Top cover for the floating shell of a robotic mower; it is what the customer sees first. Datum: ground under the rear axle, x forward, z up, mm.

- It sits on the shell's deck, about 254 wide, at z 175 from roughly x -50 to 272 and falling away at both ends. Screws come up through the deck at (-24,±106), (110,±106), (222,±98).
- A separate nose piece hangs under its front at z 193, by screws at (318,±38).
- The chassis pokes through it: a control block, x -35 to 122, y ±50, top z 203, with a stop button on it that stands up to about z 218; and a tower 19.5 across at x 175, carrying a 62 mm knob from z 201.5 up.
- A dome below reaches z 191 over x 42 to 212, y ±66.
- The shell moves 8 back, 5 ahead, 3.5 sideways and 2.5 down against the chassis.
- The knob has seven settings over 270°, centred 15° to the left of straight ahead, to be marked.
- Years of sun and rain; 30,000 a year.

Colour and gloss have to last outdoors without paint, which points to ASA, moulded with a 2.5 mm skin.

The openings follow the shell's travel. The one for the controls runs 8 mm past the block in front, 5 mm behind and 3.5 mm at each side, plus half a millimetre. The tower's opening is made the same way. Round the controls the cover rises to z 205, so the block lies 2 mm below its surroundings.

A flat top this large would drum, so shallow ribs cross it. Over the dome they are cut back to z 193.5, which leaves the 2.5 mm that the shell may sink.

Six bosses stand on the deck and two shorter ones carry the nose piece. All screws come from below, so none shows. The bosses themselves would, on a full skin: their walls are 2.4 mm thick at the foot, where a 2.5 mm skin hides about 1.5, so all eight would leave sink marks on the top. The skin is therefore thinned to 1.8 mm at the end of each screw hole and in a groove 1.5 mm wide round each boss. The largest circle that fits into the foot's section, skin + wall² / (4 × skin), is then 1.8 + 2.4² / 7.2 = 2.6 mm across. On the full skin it would be 3.1, and a 1.5 mm wall there makes 2.7. The edge is 22 mm deep all round, and the mould parts along it. Seven ticks, 0.4 mm deep, lie just outside the knob's rim.

The model, in build123d:

```python
"""Top cover."""

import math
from functools import cache
from build123d import *

CUT_LOW = 20
CUT_HIGH = 50
KNOB_X, KNOB_ANGLE = 175, 15
FLOAT_BACK, FLOAT_AHEAD, FLOAT_SIDE, FLOAT_DOWN = 8, 5, 3.5, 2.5  # travel of the shell to its stops
SKIN = 2.5
FOOT_SKIN = 1.8  # at the feet of the bosses, against sink marks
DRAFT = 1.5
PILOT = 3.1
BOSS = 8
DECK_Z = 175
COVER_SCREWS = [(-24, 106), (110, 106), (222, 98)]
COVER_Z, COVER_EDGE = 199, 22
COVER_PLAN = [(346, 0, 230), (334, 71, 26), (271, 129, 40), (-105, 128.5, 42)]
COVER_TOP = [(355, 216, 0), (324, 215, 45), (272, COVER_Z, 40), (-50, COVER_Z, 60), (-112, 170, 0)]
CONSOLE_X, CONSOLE_Y, CONSOLE_Z = (-46, 137), 65, 205
LIP_Z = (177, 193)
LIP_SCREW = (318, 38)
BEZEL_X = (-35, 41.5)
KNOB_D = 62
DOME_PLAN = [(212, 66, 26), (-62, 66, 12)]
DOME_Z = 191
POD_X = (47, 122)
POD_Y = 50
TOWER_D = 19.5
CAM_LEAD = 40
CAM_STEPS = 7
KNOB_TURN = 360 * (CUT_HIGH - CUT_LOW) / CAM_LEAD


def slope(degrees):
    return math.tan(math.radians(degrees))


def both(half):
    """Points or corners of the left side, followed by their mirror images on the right."""
    return [*half, *((p[0], -p[1], *p[2:]) for p in reversed(half) if p[1])]


def oblong(x0, x1, y0, y1, radius=0):
    return [(x1, y0, radius), (x1, y1, radius), (x0, y1, radius), (x0, y0, radius)]


def outline(corners, inset=0.0, plane=Plane.XY):
    """A face through anticlockwise corners (x, y, radius), drawn in by inset."""
    points, turns = [Vector(x, y) for x, y, _ in corners], []
    for k, (_, _, radius) in enumerate(corners):
        come, go = (points[k] - points[k - 1]).normalized(), (points[(k + 1) % len(points)] - points[k]).normalized()
        angle = math.atan2(come.cross(go).Z, come.dot(go))
        inward = Vector(-come.Y - go.Y, come.X + go.X).normalized()
        corner = points[k] + inward * (inset / math.cos(angle / 2))
        r = math.copysign(max(radius - math.copysign(1, angle) * inset, 0.4), angle) if radius else 0
        reach = r * math.tan(angle / 2)
        turns.append((corner - come * reach, corner + inward * (r / math.cos(angle / 2) - r), corner + go * reach))
    edges = []
    for turn, after in zip(turns, turns[1:] + turns[:1]):
        if (turn[0] - turn[2]).length > 1e-6:
            edges.append(Edge.make_three_point_arc(*turn))
        edges.append(Edge.make_line(turn[2], after[0]))
    return plane * Face(Wire(edges))


def tapered(corners, *levels, plane=Plane.XY):
    """A solid through one outline at levels (height, inset)."""
    return Solid.make_loft([outline(corners, inset, plane.offset(z)).outer_wire() for z, inset in sorted(levels, key=lambda level: level[0])], ruled=True)


def drafted(corners, wide, narrow, inset=0.0, draft=DRAFT, plane=Plane.XY):
    """The outline at height wide, drawn in by its draft toward height narrow."""
    return tapered(corners, (wide, inset), (narrow, inset + abs(narrow - wide) * slope(draft)), plane=plane)


def under(line, inset=0.0):
    """All that lies under a line of the side view, which runs from nose to tail."""
    corners = [(line[0][0] + 10, -50, 0), *line, (line[-1][0] - 10, -50, 0)]
    return Solid.extrude(outline(corners, inset, Plane.XZ.offset(-250)), (0, -500, 0))


def turned(profile, x=0.0, y=0.0):
    """A solid of revolution through points (radius, z), upright at x, y."""
    return Pos(x, y) * Solid.revolve(Face(Wire.make_polygon([(r, 0, z) for r, z in profile])), 360, Axis.Z)


def peg(x, y, root, tip, d, draft=1.0):
    """An upright boss or core pin, d across at its tip."""
    return turned([(0, root), (d / 2 + abs(tip - root) * slope(draft), root), (d / 2, tip), (0, tip)], x, y)


def pilot(x, y, mouth, end, d=PILOT):
    """The drafted hole for a thread-forming screw, d across 5 mm in."""
    return peg(x, y, mouth, end, d - 2 * (abs(end - mouth) - 5) * slope(0.55), 0.55)


def rib(start, end, root, tip, thick=1.6):
    """An upright rib between two points of the plan, thick at its tip."""
    run = Vector(*end) - Vector(*start)
    grow = -abs(tip - root) * slope(0.6)
    return tapered(oblong(0, run.length, -thick / 2, thick / 2), (root, grow), (tip, 0), plane=Plane((*start, 0), run, (0, 0, 1)))


def rounded(body, radius, where):
    """A body whose sharp edges are rounded, where their middle passes the test. A moulding's inside corners take half its wall."""
    normals = {}
    for face in body.faces():
        for edge in face.edges():
            if where(edge @ 0.5):
                normals.setdefault(edge, []).append(face.normal_at(edge @ 0.5))
    return body.fillet(radius, [edge for edge, pair in normals.items() if pair[0].get_angle(pair[-1]) > 15])


def level(*heights):
    return lambda point: any(abs(point.Z - z) < 0.01 for z in heights)


def touches(*bodies):
    return lambda point: any(body.distance_to(point) < 0.01 for body in bodies)


def rooted(body, features, radius, where=lambda point: True):
    """A body with ribs, bosses or a flange on it, rounded at their roots."""
    return rounded(body + features, radius, lambda p: where(p) and touches(*features)(p) and touches(body)(p))


def window_plan():
    """Plan of the dome and its lower rear part, widened by the shell's travel; the ribs are cut back over it."""
    (front, y, nose), (rear, _, tail) = DOME_PLAN
    return both([(front + FLOAT_BACK, y + FLOAT_SIDE, nose), (rear - FLOAT_AHEAD, y + FLOAT_SIDE, tail)])


@cache
def cover_body(inset):
    """The top cover as one solid, down to z 140, drawn in by inset."""
    edge = COVER_Z - COVER_EDGE
    with BuildPart() as body:
        add(tapered(both(COVER_PLAN), (140, inset - (edge - 140) * slope(DRAFT)), (220, inset + (220 - edge) * slope(DRAFT))) & under(COVER_TOP, inset))
        if inset:
            add(rounded(body.part, 1.5 * SKIN - inset, lambda p: p.Z > 150), mode=Mode.REPLACE)
        else:
            fillet([e for e in body.edges() if e.center().Z > 150 and abs(e.tangent_at(0.5).Z) < 0.7 and abs(e.tangent_at(0.5).Y) * (abs(e.center().Y) < 1) * (-90 < e.center().X < 338) == 0], 3)
        console = drafted(oblong(*CONSOLE_X, -CONSOLE_Y, CONSOLE_Y, 16), COVER_Z - 8, CONSOLE_Z - inset, inset - 2, 15)
        if inset:
            add(rounded(console, SKIN / 2, level(CONSOLE_Z - inset)))
        else:
            add(rooted(body.part, [console], SKIN / 2), mode=Mode.REPLACE)
    return body.part


def below_cover():
    return Pos(0, 0, -COVER_EDGE) * under(COVER_TOP)


roof = CONSOLE_Z - SKIN
with BuildPart() as cover:
    add(cover_body(0))
    add([cover_body(SKIN), below_cover()], mode=Mode.SUBTRACT)
    # the skin is thinned where the bosses stand, which leaves a groove round each
    add([peg(x, y, DECK_Z, 220, BOSS + 2.35, 0.5) & under(COVER_TOP, FOOT_SKIN) for x, y in both(COVER_SCREWS + [LIP_SCREW])], mode=Mode.SUBTRACT)
    # bosses and ribs
    inside = [peg(x, y, 220, DECK_Z, BOSS - 0.8, 0.6) for x, y in both(COVER_SCREWS)]
    inside += [peg(x, y, 220, LIP_Z[1], BOSS - 0.8, 0.6) for x, y in both([LIP_SCREW])]
    over_dome = drafted(window_plan(), DOME_Z - 1, DOME_Z + FLOAT_DOWN, -3, 10)
    inside += [rib((x, -128), (x, 128), 220, COVER_Z - 8, 1.2) - over_dome for x in (148, 204, 234)]
    inside += [rib((-40, y), (234, y), 220, COVER_Z - 8, 1.2) for y in (-82, 82)]
    for feature in inside:
        add(feature & cover_body(SKIN / 2))
    add([pilot(x, y, DECK_Z, COVER_Z - FOOT_SKIN) for x, y in both(COVER_SCREWS)], mode=Mode.SUBTRACT)
    add([pilot(x, y, LIP_Z[1], LIP_Z[1] + 19) & under(COVER_TOP, FOOT_SKIN) for x, y in both([LIP_SCREW])], mode=Mode.SUBTRACT)
    # openings with room for the shell's float: round the stop button's bezel and the keypad, and round the knob's tower
    for x0, x1, y, radius, low in ((BEZEL_X[0], POD_X[1], POD_Y, 8, roof), (KNOB_X - TOWER_D / 2, KNOB_X + TOWER_D / 2, TOWER_D / 2, TOWER_D / 2, COVER_Z - SKIN)):
        add(tapered(oblong(x0 - FLOAT_AHEAD, x1 + FLOAT_BACK, -y - FLOAT_SIDE, y + FLOAT_SIDE, radius), (low - 1, -0.5), (low + SKIN + 1, -0.5)), mode=Mode.SUBTRACT)
    with BuildSketch(Plane((KNOB_X, 0, COVER_Z))):  # a tick for each cutting height
        with PolarLocations(KNOB_D / 2 + 3.5, CAM_STEPS, KNOB_ANGLE - KNOB_TURN / 2, KNOB_TURN, endpoint=True):
            Rectangle(5, 1.2)
    extrude(amount=-0.4, mode=Mode.SUBTRACT)

result = cover.part
```
